The running gear of a cart robot swings on a cross shaft, and one support on each side of the frame holds that shaft. Please design this support; both sides use the same piece, so 300 a year.

Take y from the robot's mid-length and z from the floor, in mm. The shaft's axis is at y 160, z 75. It runs in a pressed-in flanged bush, 39 outside and 16 long with its 2 mm flange. The running gear pushes up with as much as 4.2 kN in a hard stop with an off-centre load, while swinging under 3 degrees each way.

The support stands on the frame's floor plate (top at z 33) and against a cross wall at y 325. On that wall, from y 300 to 325, sits a bar with its underside at z 150. It carries the lift and brings down up to 2.1 kN, which the support should also prop. Both bushes must line up across the frame.

One plate on edge can hold the bush and prop the lift's bar, so I make both jobs one piece: laser-cut S355, 15 mm thick, which takes nearly the whole length of the bush.

From y 124 the plate runs along the floor plate to the cross wall, and is welded to both, and to the bar, so that no gap is left under it. Its top lies at z 112 and rises near the wall to the bar's underside, so the lift's load goes straight down into the floor plate.

Above the finished 39 mm bore there are 17.5 mm of steel. To tear out, the shaft would have to shear two such sections: 4,200/(2 × 17.5 × 15) = 8 MPa. The bush itself sees 4,200/(35 × 16) = 7.5 MPa.

Welding moves the plates, so the bores of both supports are bored and reamed in line afterwards, to 39 H7. A hole lasered at the full 39 mm would leave nothing to cut, so the model is the plate as it leaves the laser, with a hole of 36 mm, which leaves 1.5 mm all round. The two upper bends of the outline have 15 mm radii.

The model, in build123d:

```python
"""Pivot lug."""

from build123d import *

BASE_Z = 27
BASE_T = 6
BASE_TOP = BASE_Z + BASE_T
BULKHEAD_Y = 325
LEDGE = (120, 25, 15)
LEDGE_SHIM = (110, 20, 1)  # picked from 0.2 to 2, so that the lift plate lies flat on the frame as welded
LUG_T, LUG_TOP, LUG_Y = 15, 112, {"pivot": 124, "lever": 138}  # thickness, top, and the y where the plate begins: "pivot" is this support, "lever" another one that is not built here
PIVOT = (160, 75)
BUSH_D = 39
BORE_STOCK = 1.5  # what the laser leaves all round; after welding, both lugs are bored and reamed in line to 39 H7
LIFT_Z = 166
LEDGE_TOP = LIFT_Z - LEDGE_SHIM[2]
way = 1
start = LUG_Y["pivot"]
holes = [(PIVOT, BUSH_D - 2 * BORE_STOCK)]

ledge_y, ledge_z = BULKHEAD_Y - LEDGE[1], LEDGE_TOP - LEDGE[2]
corners = [(start, BASE_TOP), (BULKHEAD_Y, BASE_TOP), (BULKHEAD_Y, ledge_z), (ledge_y, ledge_z), (ledge_y - 20, LUG_TOP), (start, LUG_TOP)]
with BuildPart() as plate:
    with BuildSketch(Plane.YZ) as outline:
        Polygon(*[(way * y, z) for y, z in corners[::way]], align=None)
        fillet(outline.vertices().filter_by_position(Axis.Y, LUG_TOP, LUG_TOP), 15)
        for centre, d in holes:
            with Locations(centre):
                Circle(d / 2, mode=Mode.SUBTRACT)
    extrude(amount=LUG_T / 2, both=True)

result = plate.part
```
